A copper comb feeds four neighbouring breakers and needs an insulating body. Datum: y = 0 at the forks' front face, z = 0 under the comb's flat spine, x = 0 at mid-length; mm.

- Spine: 60 long, y 3.2 to 10.7, z 0 to 1.5. Four necks, 1.5 thick, rise from its front edge through bends of 2.7 outside radius.
- The breakers' flat housing face lies at z = 2 to 3.
- End plugs: tongues 4 long, y 0.15 to 10.75, 1.7 thick about z = 0.75, thinning to 1.0 at both edges; tips at x = ±30.25. Their plates cover y -1 to 12, z -1.2 to 2.7.
- Hold the 11 g comb and the plugs when shaken; release both by hand.
- Stay on the clamped comb under a 30 N push from the front.
- 400 V, 4 kV impulse, 80 °C, self-extinguishing.
- 100,000 a year; longer bars share the tooling.

One section must serve several lengths, so I extrude it in rigid flame-retardant PVC and saw it. Tongue length and tip position put the ends at x = ±34.25, a length of 68.5 mm.

The section does the holding. Floor and roof are jaws on a 1.1 mm back, 1.7 mm apart there and 1.2 mm at the mouth. The 1.5 mm spine springs them open by 0.3 mm, and each presses with about 20 N over 40 mm of length. The tongues spread the mouth by 0.5 mm. Friction holds both, and a hand can still slide them out.

A lip closes the front, 0.2 mm before the bends as extruded, and the back stands 0.2 mm behind the spine. The lip's inner top edge is kept to 0.2 mm radius, so it bears high on the bends under a push. The 30 N needs a test, with warm-aged samples.

Walls of 1.0 to 1.15 mm cool evenly and insulate. The roof's top, at z = 2.7, meets the housings.

The part in CadQuery (millimetres):

```python
"""Channel. Origin: middle of the length, in the lip's front face, level with the back's lower edge."""

import cadquery as cq

STRIP_T = 1.5  # soft strip, as the bends run along the grain
CHANNEL_L = 68.5
CHANNEL_D = 13
WALL = 1
ROOT_T = 1.1  # wall of the back and of the jaws' roots
PLAY = 0.2  # of the spine at the stiff back
PINCH = 0.3  # the spine springs the jaws apart by this
GAP = STRIP_T + PLAY
CHANNEL_H = GAP + 2 * ROOT_T
SPINE_Z = ROOT_T + PLAY / 2
FLOOR_Z = SPINE_Z + PINCH / 2  # the jaws as extruded; fitted, they bow out over the tongues
ROOF_Z = CHANNEL_H - FLOOR_Z
LIP_Z = FLOOR_Z - WALL
LIP_H = 2.7
LIP_R = 2
LIP_EDGE_R = 0.2  # keen, so that it bears high on the bends
ROOF_Y = 3.2  # the roof's free edge, behind the necks
HEEL_Y = 5.5  # the jaws press here, well onto the spine, so that it can't rock
BACK_Y = CHANNEL_D - ROOT_T
EDGE_R = 0.3
SECTION = [  # corners as y, z, radius
    (0, LIP_Z, LIP_R), (CHANNEL_D, 0, EDGE_R), (CHANNEL_D, CHANNEL_H, EDGE_R),  # floor and back
    (ROOF_Y, ROOF_Z + WALL, EDGE_R), (ROOF_Y, ROOF_Z, EDGE_R),  # roof's edge
    (HEEL_Y, ROOF_Z, WALL), (BACK_Y, ROOT_T + GAP, EDGE_R),  # under the roof
    (BACK_Y, ROOT_T, EDGE_R), (HEEL_Y, FLOOR_Z, WALL),  # on the floor
    (WALL, FLOOR_Z, LIP_R - WALL), (WALL, LIP_Z + LIP_H, LIP_EDGE_R), (0, LIP_Z + LIP_H, EDGE_R),  # lip
]

corners = [(y, z) for y, z, _ in SECTION]
section = cq.Sketch().polygon(corners + corners[:1])
for y, z, radius in SECTION:
    corner = cq.selectors.NearestToPointSelector((y, z, 0))
    section = section.reset().vertices(corner).fillet(radius)
section.reset()

channel = cq.Workplane("YZ").placeSketch(section).extrude(CHANNEL_L / 2, both=True)

result = channel
```
